The deck's guard rails lift out by hand. Each stands on two of the pegs that you are to design; with four rails that makes 320 a year.

Datum: the axis of the rail's bottom tube, 40 mm in diameter, from which the peg hangs. The socket in the deck has a bore of 41 and reaches from 21.5 to 71.5 mm below the datum. At 46.5 mm an 8 mm locking pin crosses it, parallel to the rail, through holes of 8.5.

Somebody leans on the top of the rail with 400 N, 441 mm above the socket's mouth, and one peg may have to take it all. Both pegs of a rail must find their pins in spite of welding errors. The sockets are welded to the deck with the rail standing in them as the jig. Coated, outdoors, often muddy.

A peg that takes the whole push sees 400 N x 0.441 m = 176 N m at the socket's mouth. S235 tube of 40 x 1.5 mm has a modulus of 1,680 mm³, so that is 105 MPa, under half of yield. The same tube drops into the 41 mm bore with 0.5 mm a side for coating and dirt.

The upper end is notched to 40.1 mm, so that it saddles the rail's bottom tube and can be welded all round. At the notch's two lowest points, which face along the rail, the seam starts only 1.5 mm above the socket's mouth. A 3 mm bead would hold the rail about 1 mm up, so it is ground back there to a leg of 1.5 mm before coating. Those points lie on the neutral line when someone leans outward, so this costs little strength. The lower end is 72 mm below the datum, level with the socket's end to half a millimetre.

The cross hole is 9.5 mm for the 8 mm pin, which forgives 0.75 mm of error either way. It runs parallel to the rail, so when someone leans outward the holes lie on the neutral line and do not weaken the peg.

Saw, notch and drill are all it needs before welding. Then the seam is ground back at those two points, and the rail is powder coated.

CAD program (CadQuery, mm):

```python
"""Rail peg. The origin lies on the axis of the rail's bottom tube; X points down, and Z along the rail."""

import cadquery as cq

FRAME_H = 140
FRAME_Z = 325
FRAME_TOP = FRAME_Z + FRAME_H
STAGE_H = 52.5
TRACK_T = 6
ROLLER_D = 48
PIVOT_RISE = TRACK_T + ROLLER_D / 2
BASE_PIVOT_Z = FRAME_TOP + PIVOT_RISE
TOP_PIVOT_Z = BASE_PIVOT_Z + 2 * STAGE_H
LIFT_TOP = TOP_PIVOT_Z + PIVOT_RISE
DECK_RIM_H = 50
GRID_H = 40
PANEL_T = 1.5
BEARER_H = 70
GRID_LOW = LIFT_TOP + BEARER_H
GRID_Z = GRID_LOW + GRID_H
DECK_Z = GRID_Z + PANEL_T
RAIL_D = 40
RAIL_WALL = 1.5
RAIL_Z, COPE_BACK, COPE_D = DECK_Z + RAIL_D / 2, 8, RAIL_D + 0.1
PEG_DROP = 72
PEG_PIN = 9.5
SOCKET_Z = GRID_Z - DECK_RIM_H / 2


def drill(points, d):
    return cq.Workplane("XY").pushPoints(points).circle(d / 2).extrude(RAIL_D, both=True)


def coped_tube(start, end, copes):
    """Along X, notched at each of copes for a tube that crosses along z."""
    tube = (
        cq.Workplane("YZ")
        .workplane(offset=start)
        .circle(RAIL_D / 2)
        .circle(RAIL_D / 2 - RAIL_WALL)
        .extrude(end - start)
    )
    return tube.cut(drill([(x, 0) for x in copes], COPE_D))


peg = coped_tube(COPE_BACK, PEG_DROP, (0,)).cut(drill([(RAIL_Z - SOCKET_Z, 0)], PEG_PIN))

result = peg
```
